A soft hose trails behind a pool cleaner and whips over the floor and walls. Loose wear rings protect it. Each ring needs a stop on either side that keeps it in place on the hose; both stops are the same part.

- Hose: 13 mm outside, flexible PVC, in constant motion.
- Ring: its web is 4 mm wide. On each side its rim overhangs the web by 3.5 mm, with an inside diameter of 25 mm there. Its outside diameter is 35 mm.
- The stop faces the web and must fit under the overhang.
- It must not catch on steps, ladders or drain covers.
- The owner slides it along the hose by hand, without fasteners.
- Chlorinated water and sun.
- 560,000 a year.

Friction alone has to hold this part, yet a hand must be able to move it. TPU suits both needs, and it bends with the hose and wears slowly. The quantity favours a plain two-plate mould with many cavities, so the shape has no undercut.

The bore is 12.7 mm at the ring's end and opens to 13.2 mm at the other. It grips the 13 mm hose over the first 15 mm, and the far end stays free, so the hose isn't pinched where it starts to bend.

The flat end is 24 mm across. It enters the ring's overhang with 0.5 mm all round and covers the gap, so little can catch between the two. From there the outside curves down to 14.4 mm over a length of 25 mm, and an edge rides up this slope, which leaves a step of only 5.5 mm at the ring.

The thin end has to come down this far. At 18.6 mm across it would be a square shoulder that stands 2.8 mm above the hose, and an edge would meet it before the slope. A 3 mm round on that shoulder would still rise almost square from the hose, so the slope itself runs on to the end, where it lies at 34° to the hose. A step of 0.7 mm remains there: a lip of 0.6 mm, so that the mould fills, and the bore's play of 0.1 mm.

The model, in build123d:

```python
"""Wear collar."""

from math import radians, sin, tan
from build123d import *

TAIL_R = 6.5
COLLAR_L = 25


def sketch(points, plane=Plane.XY):
    """A closed outline: (u, v) is a corner, (u, v, r) a rounded corner, a list of points a smooth curve."""
    ends = [(Vector(*p[0]), Vector(*p[-1])) if isinstance(p, list) else (Vector(*p[:2]),) * 2 for p in points]
    runs = []
    for k, p in enumerate(points):
        if isinstance(p, list):
            spots = [Vector(*q) for q in p]
            runs.append((spots[0], Edge.make_three_point_arc(*spots) if len(p) == 3 else Edge.make_spline(spots), spots[-1]))
        elif len(p) == 3:
            c = ends[k][0]
            a, b = (ends[k - 1][1] - c).normalized(), (ends[(k + 1) % len(points)][0] - c).normalized()
            half = radians(a.get_angle(b)) / 2
            start, end = c + a * (p[2] / tan(half)), c + b * (p[2] / tan(half))
            runs.append((start, Edge.make_three_point_arc(start, c + (a + b).normalized() * (p[2] / sin(half) - p[2]), end), end))
        else:
            runs.append((ends[k][0], None, ends[k][0]))
    edges = []
    for (_, edge, end), (start, _, _) in zip(runs, runs[1:] + runs[:1]):
        edges += [edge] if edge else []
        edges += [Edge.make_line(end, start)] if (end - start).length > 1e-6 else []
    return plane * Face(Wire(edges))


def turn(*points, at=Location(), mode=Mode.ADD):
    """Revolves a section (radius, height) about the z of a place."""
    revolve(at * sketch(points, Plane.XZ), Axis(at.position, Plane(at).z_dir), mode=mode)


with BuildPart() as collar:
    # The slope runs down to a thin lip, so that an edge meets no shoulder
    turn((TAIL_R - 0.15, 0), (12, 0, 1), [(11.8, 10), (10.2, 19), (TAIL_R + 0.7, COLLAR_L)], (TAIL_R + 0.1, COLLAR_L))

result = collar.part
```
